Design the bracket that holds a standard hobby servo in each joint of a small teaching arm, 30,000 a year. Taking the servo's output axis and the underside of its ears as datum, the case is 40.7 × 19.7 mm with its middle 10.25 mm from the axis and reaches 27.4 mm behind the ears, the ear holes for M3 screws lie 48.5 × 10 mm apart about that middle, and an M3 pivot screw must stand in line with the output, its shim seated 31.9 mm behind the ears and the screw fitted from outside once the servo is in. Neighbouring brackets bolt flat beneath the servo with M3 screws on 14 mm circles, centred 7.5 mm behind the ears under the output or 20.5 mm along from it, or 18 mm behind the ears at the case's middle, with heads 2.4 mm high under the case; everything turns inside a fork whose web is 50 mm from the axis, and the arm loads the joint with 1.1 N m in turning and in tilting.

The servo needs its ears held at one end and a pivot at the other, both true to one floor. I stamp 2 mm 6061-T4 and fold up two tabs and a wall. The tabs stand 41.4 mm apart, which leaves 0.35 mm each side of the case.

The output axis is 14.6 mm above the floor's underside. That leaves 2.75 mm under the case for a 2.4 mm screw head. The floor runs on between the tabs as a tongue, because the front screws of two patterns lie there.

The wall has a tapped M3 hole at both output positions, so the servo fits either way round. Ear and pivot holes are drilled in one jig after folding, which keeps output and pivot in line.

The tabs are only 7.8 mm wide. I estimate 115 MPa in them, still to be tested. That is about T4's yield, so the piece is aged to T6 after folding. The farthest corner sweeps 41.4 mm.

The model, in build123d:

```python
"""Cradle. Its origin is on the floor's underside, midway between the two output positions and 7.5 behind the underside of the ears; y points the way the output does, and z from the floor toward the servo."""

from build123d import *

SHEET = 2
BORE = 8
SCREW_CIRCLE = 14
M3 = 3
CLEAR = 3.2
SERVO_OFFSET = 10.25  # output from the middle of the case
EAR_PITCH = 48.5
EAR_ROW = 10
OUTPUT_TOP = 16.7
HORN_FLOOR = 1.8
HORN_RISE = OUTPUT_TOP + HORN_FLOOR
BEARING_WIDTH = 4
FLANGE_THICK = 0.9
SHIM = 0.5
FORK_SPAN = 52
AXIS_HEIGHT = 14.6  # leaves room for a screw's head or a full nut under the servo
CRADLE_LENGTH = 57
CRADLE_MIDDLE = -10.5  # the third pattern
TAB_Y = FORK_SPAN / 2 - HORN_RISE
TAB_INSIDE, TAB_HEIGHT = 20.7, 24
WALL_Y = -FORK_SPAN / 2 + SHIM + BEARING_WIDTH - FLANGE_THICK - SHEET
WALL_LENGTH, WALL_HEIGHT = 41, 25.5
WING_Y, WING_HOLE, TONGUE_Y = -16.5, 3.8, 13.5
RELIEF, CRADLE_CORNER = 2, 2.5
FROM_EDGE = (Align.CENTER, Align.MIN)
THROUGH = 100
PATTERN = [(SCREW_CIRCLE / 2, 0), (0, SCREW_CIRCLE / 2), (-SCREW_CIRCLE / 2, 0), (0, -SCREW_CIRCLE / 2)]
CRADLE_PATTERNS = [(-SERVO_OFFSET, 0), (SERVO_OFFSET, 0), (0, CRADLE_MIDDLE)]


def near(shapes, *points):
    """The one of shapes that lies nearest to each point."""
    return [shapes.sort_by_distance(point)[0] for point in points]


def joint_pattern(centres, bore=BORE):
    """A bore and four screw holes at each centre."""
    with BuildSketch(mode=Mode.PRIVATE) as holes:
        with Locations(*centres):
            Circle(bore / 2)
            with Locations(*PATTERN):
                Circle(CLEAR / 2)
    return holes.sketch


def angle_section(base, height, sheet=SHEET):
    """Sheet folded once over a radius of its thickness, with its outer corner at the origin."""
    with BuildSketch(mode=Mode.PRIVATE) as section:
        Polygon((0, 0), (base, 0), (base, sheet), (sheet, sheet), (sheet, height), (0, height), align=None)
        fillet(near(section.vertices(), (0, 0)), 2 * sheet)
        fillet(near(section.vertices(), (sheet, sheet)), sheet)
    return section.sketch


def cradle_plate():
    """The cradle's flat floor, between the bends of its wall and its tabs."""
    wall, tab = WALL_Y + 2 * SHEET, TAB_Y - 2 * SHEET
    with BuildSketch(mode=Mode.PRIVATE) as plate:
        with Locations((0, wall)):
            Rectangle(WALL_LENGTH, WING_Y - wall, align=FROM_EDGE)
        with Locations((0, WING_Y)):
            Rectangle(CRADLE_LENGTH, tab - WING_Y, align=FROM_EDGE)
            Rectangle(2 * (TAB_INSIDE - RELIEF), TONGUE_Y - WING_Y, align=FROM_EDGE)
        corners = [(s * x, y) for s in (1, -1) for x, y in ((CRADLE_LENGTH / 2, WING_Y), (TAB_INSIDE - RELIEF, TONGUE_Y))]
        fillet(near(plate.vertices(), *corners), CRADLE_CORNER)
        fillet(near(plate.vertices(), (WALL_LENGTH / 2, WING_Y), (-WALL_LENGTH / 2, WING_Y)), SHEET / 2)
        with Locations((0, tab)), GridLocations(2 * TAB_INSIDE - RELIEF, 0, 2, 1):
            Circle(RELIEF / 2, mode=Mode.SUBTRACT)
        add(joint_pattern(CRADLE_PATTERNS), mode=Mode.SUBTRACT)
        with Locations((0, CRADLE_MIDDLE + EAR_ROW / 2)), GridLocations(EAR_PITCH, EAR_ROW, 2, 2):
            Circle(WING_HOLE / 2, mode=Mode.SUBTRACT)
    return plate.sketch


with BuildPart() as cradle:
    extrude(cradle_plate(), amount=SHEET)
    with BuildSketch(Plane((0, WALL_Y, 0), x_dir=(0, 1, 0), z_dir=(1, 0, 0))):  # wall
        add(angle_section(2 * SHEET + 1, WALL_HEIGHT))
    extrude(amount=WALL_LENGTH / 2, both=True)
    for x in (CRADLE_LENGTH / 2, -TAB_INSIDE):  # tabs
        with BuildSketch(Plane((x, TAB_Y, 0), x_dir=(0, -1, 0), z_dir=(-1, 0, 0))):
            add(angle_section(2 * SHEET + 1, TAB_HEIGHT))
        extrude(amount=CRADLE_LENGTH / 2 - TAB_INSIDE)
    fillet(cradle.edges().filter_by(Axis.Y).filter_by_position(Axis.Z, TAB_HEIGHT - 1, WALL_HEIGHT + 1), CRADLE_CORNER)
    with BuildSketch(Plane.XZ):  # pivot holes, tapped M3, each with a joint pattern's four
        add(joint_pattern([(s * SERVO_OFFSET, AXIS_HEIGHT) for s in (1, -1)], bore=M3))
        with Locations((0, AXIS_HEIGHT)), GridLocations(EAR_PITCH, EAR_ROW, 2, 2):  # ear holes of a standard servo
            Circle(CLEAR / 2)
    extrude(amount=THROUGH, both=True, mode=Mode.SUBTRACT)

result = cradle.part
```
